Two jet engines hang outside the tail of a drone, one on each side. Two equal cross members inside the tail, one 98 mm behind the other, join their carriers to a plywood shelf. Please design the cross member; we need 240 a year.

Datum: the aircraft's centreline at the height of the engines' axes.
- Carriers bolt on at 128 mm to each side with M6 screws, 14 above and 14 below datum.
- The shelf's top is 23 below; M5 screws come up through it at ±66 and ±98.
- The tail's inner wall is 130.8 from the centreline.

The engine axes are 228 out. Per member and side, count on 195 N of thrust forward and 180 N up or down in the hardest turn. The engines run hot outside, but a shield and an air gap lie between.

All screws enter through the edges, so a flat plate standing on edge is enough: 10 mm 6061-T6, laser-cut to 256 x 46 mm, then drilled and tapped in a jig and anodised.

The upper middle is cut away, leaving a U. The two uprights are 21 mm wide because a 14 mm deep M6 thread needs a drilled hole of about 18.5. The full height at the ends lets the screws sit 28 mm apart: 180 N acting 100 mm outside the end gives 18 N·m, or 640 N of pull on one screw; the thrust, as far outside, adds 200 N.

The bar between is 22 mm high, enough for the M5 threads from below, and has two slots to save weight. Thrust bends it forward beyond the last shelf screw: 195 N x 30 mm = 5.9 N·m, about 17 MPa beside the tapped hole. The hardest turn bends it more, up or down: 180 N x 130 mm = 23.4 N·m, about 50 MPa at the same hole. Even together they stay far below the 240 MPa that 6061-T6 bears before it yields. The ends stay 2.8 mm clear of the tail's wall.

CAD program (build123d, mm):

```python
"""Engine beam, drawn lying flat about the datum: X runs across the aircraft, Y is up. So FORE and AFT here mean -X and +X, IN and OUT mean down and up."""

import math
from collections import namedtuple
from build123d import *

def tan(degrees):
    return math.tan(math.radians(degrees))


RIGHT, LEFT = 1, -1
PITCH = {3: 0.5, 4: 0.7, 5: 0.8, 6: 1, 8: 1.25}
LEAD_IN = 0.4
EYE_SINK = 2  # at the mouth of a sunk bore; this part has none
PYLON_BOLT = 14
BEAM_HALF, BEAM_HEIGHT, BEAM_WAIST, BEAM_T, BEAM_SCREW_Y = 128, 46, 22, 10, (-98, -66, 66, 98)
FORE, AFT, UP, DOWN, OUT, IN = (Vector(v) for v in ((-1, 0, 0), (1, 0, 0), (0, 0, 1), (0, 0, -1), (0, 1, 0), (0, -1, 0)))


def sheet(thickness):
    return Plane.XY.offset(-thickness / 2)


Bore = namedtuple("Bore", "at along d depth kind", defaults=["through"])  # kind: through, blind, tap, tap through, ream, ream through, sunk through


def drill(bores):
    """Cuts the bores from the part being built; a blind one ends in the drill's point."""
    for b in bores:
        plane = Plane(b.at, z_dir=b.along)
        add(Solid.make_cylinder(b.d / 2, b.depth + 1, plane.offset(-1)), mode=Mode.SUBTRACT)
        if mouth(b):
            add(Solid.make_cone(b.d / 2 + mouth(b), b.d / 2, mouth(b), plane), mode=Mode.SUBTRACT)
        if "through" not in b.kind:
            core, more = pilot(b)
            if more:
                add(Solid.make_cylinder(core / 2, more, plane.offset(b.depth)), mode=Mode.SUBTRACT)
            add(Solid.make_cone(core / 2, 0, core / 2 / tan(59), plane.offset(b.depth + more)), mode=Mode.SUBTRACT)


def mouth(bore):
    return LEAD_IN if "ream" in bore.kind else EYE_SINK if "sunk" in bore.kind else 0


def pilot(bore):
    """The drill for a bore, and how much deeper it goes."""
    if "tap" in bore.kind:
        return round(bore.d - PITCH[bore.d], 2), 3 * PITCH[bore.d]
    return (math.floor((bore.d - 0.15) * 4) / 4, 1 if "through" in bore.kind else 0.5) if "ream" in bore.kind else (bore.d, 0)


BOTTOM = (Align.CENTER, Align.MIN)
BEAM_BORES = [
    *(Bore(Vector(side * BEAM_HALF, z, 0), FORE * side, 6, 14, "tap") for side in (RIGHT, LEFT) for z in (-PYLON_BOLT, PYLON_BOLT)),
    *(Bore(Vector(y, -BEAM_HEIGHT / 2, 0), OUT, 5, 11, "tap") for y in BEAM_SCREW_Y),
]

with BuildPart() as beam:
    with BuildSketch(sheet(BEAM_T)):
        Rectangle(2 * BEAM_HALF, BEAM_HEIGHT)
        with Locations((0, BEAM_WAIST - BEAM_HEIGHT / 2)):
            RectangleRounded(2 * BEAM_HALF - 42, BEAM_HEIGHT, 14, align=BOTTOM, mode=Mode.SUBTRACT)
        with Locations((0, (BEAM_WAIST - BEAM_HEIGHT) / 2)), GridLocations(58, 0, 2, 1):
            SlotOverall(50, BEAM_WAIST - 12, mode=Mode.SUBTRACT)
    extrude(amount=BEAM_T)
    drill(BEAM_BORES)

result = beam.part
```
